When a balancer winds its rope fully in, this part meets the underside of the aluminium case and stops the rope softly. It is threaded on a 4 mm wire rope and rests on a metal collar 20 mm across with a 4.5 mm hole. The rope leaves the case through a slot about 14 mm wide, with its nearer edge 6 mm and its farther edge 8 mm from the rope. With no tool hung on, the rope holds the part against the case with up to 157 N; a tool pushed up quickly adds a blow. Oil mist and rope grease reach it at -10 to 50 °C. The yearly quantity is 8,000.

Grease and oil mist swell natural rubber, so the buffer is NBR. It is compression moulded in one piece, parted at its lower face.

It must never be drawn into the slot. At 25 mm across, narrowing to 24 mm at the top, it overlaps the farther edge of the slot by about 4 mm. The upper rim is rounded to 2 mm, so about half of that overlap is flat.

The height of 13.5 mm gives the rubber room to yield under a blow. The steady pull presses its flat top on roughly 80 mm² of case beside the slot: 157 N / 80 mm² = 2 MPa. How it takes repeated blows needs a test.

The bore is 4.5 mm at the bottom, so the rope threads in easily, and closes to 4 mm at the top. This taper also lets the moulding leave its core pin.

The part in CadQuery (millimetres):

```python
"""Buffer."""

import cadquery as cq

ROPE_D = 4
BUFFER_D = 25
BUFFER_L = 13.5
ROPE_HOLE = 4.5

result = (
    cq.Workplane("XZ")
    .polyline([
        (ROPE_HOLE / 2, 0),
        (BUFFER_D / 2, 0),
        (BUFFER_D / 2 - 0.5, BUFFER_L),
        (ROPE_D / 2, BUFFER_L),
    ])
    .close()
    .revolve(360, (0, 0), (0, 1))
    .faces(">Z")
    .edges(cq.selectors.RadiusNthSelector(-1))
    .fillet(2)
)
```
